A small team flag for the rear corner of a contest robot, to be seen from behind the robot.

It goes on a flat plastic stick, 8 mm wide, which leans 40° from upright towards the robot's middle. Measured along the stick from its outer fixing rivet, the stick ends at 112 mm. The rivet's head and the stick's wider foot take up the first 8 mm.

The flag should fly on the outboard side. The robot's size limit is 119 mm outboard of that rivet, and nothing may pass it. The only load is the draught from driving at 1.5 m/s. Make one.

The flag is a rectangle of 0.5 mm fabric, 92 mm along the stick and 70 mm across, with 2 mm corner radii. It is laser-cut, which needs no die for a single piece.

It starts 18 mm from the rivet, clear of the head and the stick's foot, and stops at 110 mm, 2 mm short of the tip. One edge covers the stick's full 8 mm width. That gives 92 × 8 = 736 mm² for glue, ample for a draught at 1.5 m/s, so it needs no hem or eyelets.

The other 62 mm lies outboard. That is the upper side of the leaning stick, so limp cloth would fall over the stick towards the robot's middle. So the cloth is stiffened before it is cut: it is soaked in thinned white glue and dried flat, and then stands out from the stick by itself. With the stick leaning 40°, the lower outer corner comes about 39 mm outboard of the rivet, well inside the 119 mm limit.

The model, in FreeCAD:

```python
"""Flag. The stick's outer fixing rivet is at x = 338, y = 305; +x is outboard, +y up and +z forward, toward the stick."""

import FreeCAD as App
import Part
from FreeCAD import Vector

BRACE_Z = 305
FLAG_RIVETS = (315, 338)
FLAG_LEAN = 40

# cloth stiffened with white glue, as it stands above the leaning stick
flag = Part.makeBox(66 + 4, 110 - 18, 0.5, Vector(-4, 18, 0))
corners = [e for e in flag.Edges if e.BoundBox.ZLength > 0.4]
flag = flag.makeFillet(2, corners)

# x runs across the stick and y along it, from the outer rivet
on_stick = App.Placement(Vector(FLAG_RIVETS[1], BRACE_Z, 0), App.Rotation(Vector(0, 0, 1), FLAG_LEAN))
result = flag.transformed(on_stick.toMatrix())
Part.show(result)
```
